- Needed: 100,000 a year, for a toy car whose front halves become a robot's legs. This piece is the back of the left lower leg and carries a front wheel.
- Datum: x left from the centre plane, y back from the nose, z up from the ground.
- Leg slider: section x 10.8–24.8, z 27–43; its front end, with 1.5 mm ears, is at y = 26. It travels 30 mm out toward +y, and the thigh, just as wide, follows it back in. A 0.9 mm nib underneath, at y = 35.5, clicks at both ends.
- Bonnet above: bosses with 1.7 mm pilots end at z = 41, at (5, 33.5), (5, 62) and (30.6, 68). Two ribs, which end at z = 43.1, keep the slider down in this piece.
- Wheel: 2.5 mm axle at y = 44, z = 19; boss face at x = 44; load 15 N.
- Door tab: x 45.5–47.3, centred on z = 33; 4.4 mm high at y = 66 and 9 mm at y = 77.
- Right shin: wall at x −0.4 to −2.3, with a 3.2 mm high slot from y = 49.6 to 56 at z = 33, and a notch below z = 27.1 at y = 41.5. The pair must snap together and part at about 7 N.
- Foot sole below: reaches x = 33.

Most of this piece is a guide, so it starts as an open tray, x 0.4–35.5 and y 24–78, injection moulded in ABS. The tray gives the slider a straight channel 14.3 mm wide. Grooves for the ears end the 30 mm stroke, and two notches in the floor take the nib. The channel's mouth flares so that the thigh finds its way back in.

The wheel sits below and outside the tray. Its boss stands on a skirt outside the sole; a web ties the boss up to the tray's wall, and two gussets brace the skirt from the floor. The axle's bore is blind, so its floor sets how far the axle goes in.

Two notched fins, 2 mm thick and 11 mm apart, hold the door tab with 0.1 mm above and below. Being apart, they resist bending as well as shear.

A 3 mm peg lines up the two shins. A finger 4 mm wide, cut free of the floor, hooks 0.55 mm behind the other wall.

CAD program (CadQuery, mm):

```python
"""Left shin."""

import math
import cadquery as cq

DRAFT, FIT_DRAFT = 1.0, 0.6
SKIN = 1.8
WALL = 1.6
PLAY = 0.15
SLIDE_PLAY = 0.1
LEAD_IN = 0.3
TIGHT = 0.03
CLEARANCE = 2.4
COUNTERBORE = 4.8
SEAT = 1.5
FRONT_AXLE = 44
WHEEL_R = 19
AXLE_D = 2.5
AXLE_LONG = 12
AXLE_BOSS = 6
AXLE_SEAT = 44
HUB_LONG = 5.2
END_PLAY = 0.4
DOOR_SEAM = 78
SPINE = 35  # height of the robot's middle plane
LEG_X = 17.8
KNEE_Y = 60
LEG_SLIDE = 30
AXLE_TIP = AXLE_SEAT + END_PLAY + HUB_LONG - AXLE_LONG  # the floor of the axle's bore, which stops the press and leaves the wheel its end play
TAB_X, TAB_Y, TAB_Z = 33.4, (30, 36), 6.2
SHIN_SCREWS = [(5.0, 33.5), (5.0, 62), (30.6, 68)]
SHIN_TOP = 41
DOOR_TAB_X = (45.5, 47.3)
DOOR_TAB_Z = 33
DOOR_FINS, FIN_THICK = [(66, 2.2), (DOOR_SEAM - 1, 4.5)], 2  # y of each notched fin on the shin, and half the tab's height there
LOCK_PEG = (52, 33, 3)  # y, z, diameter
LATCH_Y, LATCH_HALF, LATCH_ROOT, LATCH_BITE = 41.5, 2, 9.2, 0.55  # the finger that snaps the shins together
LEG_HALF = 7
LEG_DEEP = 8
LEG_LEAD_IN = 1
SLIDER_LONG = 34
SLIDER_EAR = 3.5
CLICK_Y = -24.5
CLICK_HIGH = 0.8
SHIN_X, SHIN_Y, SHIN_FLOOR = (0.4, 35.5), (KNEE_Y - SLIDER_LONG - 2, DOOR_SEAM), SPINE - LEG_DEEP - SLIDE_PLAY
SHIN_UNDER, WHEEL_WEB_TOP = SHIN_FLOOR - SKIN, 33.5


def block(x0, x1, y0, y1, z0, z1, draft=0.0, r=0.0):
    """A block with upright corners rounded by r. It has its size at z0 and narrows toward z1."""
    if draft < 0:  # drawn from its wide end
        grow = abs(z1 - z0) * math.tan(math.radians(-draft))
        return block(x0 - grow, x1 + grow, y0 - grow, y1 + grow, z1, z0, -draft, r + grow if r else 0.0)
    outline = cq.Sketch().rect(x1 - x0, y1 - y0)
    if r:
        outline = outline.vertices().fillet(r)
    return (
        cq.Workplane("XY", origin=((x0 + x1) / 2, (y0 + y1) / 2, z0))
        .placeSketch(outline)
        .extrude(z1 - z0, taper=draft)
    )


def cone(d, start, way, length, draft):
    """A round peg that has its diameter at start and narrows along its way."""
    tip = d / 2 - length * math.tan(math.radians(draft))
    return cq.Workplane(obj=cq.Solid.makeCone(d / 2, tip, length, cq.Vector(*start), cq.Vector(*way)))


(x0, x1), (y0, y1), under = SHIN_X, SHIN_Y, SHIN_UNDER
channel, front_stop = LEG_HALF + PLAY, KNEE_Y - SLIDER_LONG - 0.05
skirt = [(TAB_Y[0] - 0.7, under), (TAB_Y[0], TAB_Z + 1), (TAB_Y[0] + 1, TAB_Z), (TAB_Y[1] - 1, TAB_Z), (TAB_Y[1] + 2, 13), (FRONT_AXLE + 6, 13), (FRONT_AXLE + 16, under)]
(_, first), (_, second), (_, third) = SHIN_SCREWS
inner, outer = (x0 + 1.9, LEG_X - channel - 1.7), (LEG_X + channel + 1.7, x1 - 1.9)
past_latch = LATCH_Y + LATCH_HALF + 1.2 + WALL  # a cross wall closes the tray beside the finger
rooms = [(*inner, y0 + 1.9, first - 4), (*inner, past_latch, second - 4), (*inner, second + 4, y1 - 1.9), (*outer, y0 + 1.9, FRONT_AXLE - 1), (*outer, FRONT_AXLE + 1, third - 4), (*outer, third + 4, y1 - 1.9)]

shin = block(x0, x1, y0, y1, under, SHIN_TOP, FIT_DRAFT, 0.8)

# The leg's channel, and its flared mouth
shin = shin.cut(block(LEG_X - channel, LEG_X + channel, front_stop, y1 + 1.5, SHIN_FLOOR, SHIN_TOP, -FIT_DRAFT))
deep = SHIN_TOP - SHIN_FLOOR
narrow, wide = channel - 2 * LEG_LEAD_IN, channel + 2 * LEG_LEAD_IN
mouth = (
    cq.Workplane("XY", origin=(LEG_X, 0, SHIN_TOP))
    .polyline([(-narrow, y1 - 4.5), (narrow, y1 - 4.5), (wide, y1 + 1.5), (-wide, y1 + 1.5)])
    .close()
    .offset2D(deep * math.tan(math.radians(FIT_DRAFT)), "intersection")
    .extrude(-deep, taper=FIT_DRAFT)
)
shin = shin.cut(mouth)
for room in rooms:
    shin = shin.cut(block(*room, SHIN_FLOOR, SHIN_TOP, -FIT_DRAFT, 0.8))
shin = shin.cut(block(LEG_X - channel - 1.75, LEG_X + channel + 1.75, front_stop + 0.02, front_stop + SLIDER_EAR + LEG_SLIDE + 0.08, SPINE - 1.2 - PLAY, SHIN_TOP, -FIT_DRAFT))
for y in (KNEE_Y + CLICK_Y, KNEE_Y + CLICK_Y + LEG_SLIDE):
    click = (
        cq.Workplane("YZ", origin=(LEG_X - 3, 0, 0))
        .polyline([(y - 1.25, SHIN_FLOOR + SLIDE_PLAY), (y - 0.3, SHIN_FLOOR - CLICK_HIGH - 0.02), (y + 0.3, SHIN_FLOOR - CLICK_HIGH - 0.02), (y + 1.25, SHIN_FLOOR + SLIDE_PLAY)])
        .close()
        .extrude(6)
    )
    shin = shin.cut(click)
for at in SHIN_SCREWS:
    shin = shin.cut(cone(COUNTERBORE, (*at, SHIN_TOP - SEAT), (0, 0, -1), SHIN_TOP - SEAT - 20, -FIT_DRAFT))
    shin = shin.cut(cq.Workplane("XY", origin=(*at, SHIN_TOP)).circle(CLEARANCE / 2).extrude(-SEAT))

# The wheel's boss: a web ties it up to the tray, and two gussets brace the skirt from the floor
shin = shin.union(
    cq.Workplane("YZ", origin=(30, 0, 0))
    .polyline(skirt)
    .close()
    .extrude(10)
    .intersect(block(TAB_X, x1, 20, 70, under, 0, FIT_DRAFT))
)
shin = shin.union(cone(AXLE_BOSS + 0.8, (AXLE_SEAT, FRONT_AXLE, WHEEL_R), (-1, 0, 0), AXLE_SEAT - x1 + 0.5, -DRAFT))
web_taper = cq.Workplane("YZ", origin=(x1 - 1, FRONT_AXLE, 25)).rect(2.2, 30).extrude(AXLE_SEAT - x1 + 1, taper=DRAFT)
shin = shin.union(
    cq.Workplane("XZ", origin=(0, 30, 0))
    .polyline([(x1 - 0.5, WHEEL_R), (AXLE_SEAT - 0.6, WHEEL_R), (AXLE_SEAT - 0.6, WHEEL_R + 4), (x1 - 0.5, WHEEL_WEB_TOP)])
    .close()
    .extrude(-30)
    .intersect(web_taper)
)
gusset = (
    cq.Workplane("XZ", origin=(0, 30, 0))
    .polyline([(TAB_X + 0.5, 15), (TAB_X + 0.5, under), (TAB_X - 10, under)])
    .close()
    .extrude(-30)
)
for y in (FRONT_AXLE - 3, FRONT_AXLE + 3):
    shin = shin.union(gusset.intersect(block(20, 40, y - 0.9, y + 0.9, under, 14, FIT_DRAFT)))

# The axle's bore, with its lead-in
axle_d = AXLE_D - TIGHT
shin = shin.cut(cq.Workplane("YZ", origin=(AXLE_SEAT, FRONT_AXLE, WHEEL_R)).circle(axle_d / 2).extrude(AXLE_TIP - AXLE_SEAT))
shin = shin.cut(cone(axle_d + 2 * LEAD_IN, (AXLE_SEAT, FRONT_AXLE, WHEEL_R), (-1, 0, 0), LEAD_IN + 0.1, 45))

# Fins for the door's tab
shin = shin.union(block(x1 - 1.5, DOOR_TAB_X[1], DOOR_FINS[0][0] - FIN_THICK / 2, y1, under, SHIN_FLOOR, FIT_DRAFT))
for y, _ in DOOR_FINS:
    shin = shin.union(block(x1 - 1.5, DOOR_TAB_X[1], y - FIN_THICK / 2, y + FIN_THICK / 2, under, SHIN_TOP, FIT_DRAFT))
for y, half in DOOR_FINS:
    shin = shin.cut(block(DOOR_TAB_X[0] - 1, 60, y - FIN_THICK, y + FIN_THICK, DOOR_TAB_Z - half - SLIDE_PLAY, DOOR_TAB_Z + half + SLIDE_PLAY))

for k in range(5):  # louvres on the calf
    shin = shin.union(block(LEG_X - 8, LEG_X + 8, 46 + 4 * k, 48 + 4 * k, under, under - 0.7, 20))

peg_y, peg_z, peg_d = LOCK_PEG
shin = shin.union(cone(peg_d, (x0 + 0.5, peg_y, peg_z), (-1, 0, 0), x0 + 0.5 + 3.5, 3))

# The finger is cut from the floor; it snaps in with about 5 N and lets go at 7 N
shin = shin.cut(block(-1, inner[1], LATCH_Y - LATCH_HALF - 1.2, LATCH_Y + LATCH_HALF + 1.2, under, SHIN_TOP, -FIT_DRAFT, 0.8))
behind, top = -inner[0], SHIN_FLOOR + 0.2 + LATCH_BITE
barb = [(behind + 0.2, SHIN_FLOOR), (behind - 0.7, top), (behind - 1.1, top), (behind - 3.3, SHIN_FLOOR - 0.6), (behind - 3.3, under)]
shin = shin.union(
    cq.Workplane("XZ", origin=(0, LATCH_Y - LATCH_HALF, 0))
    .polyline([(LATCH_ROOT, under), (LATCH_ROOT, SHIN_FLOOR), *barb])
    .close()
    .extrude(-2 * LATCH_HALF)
)

result = shin
```
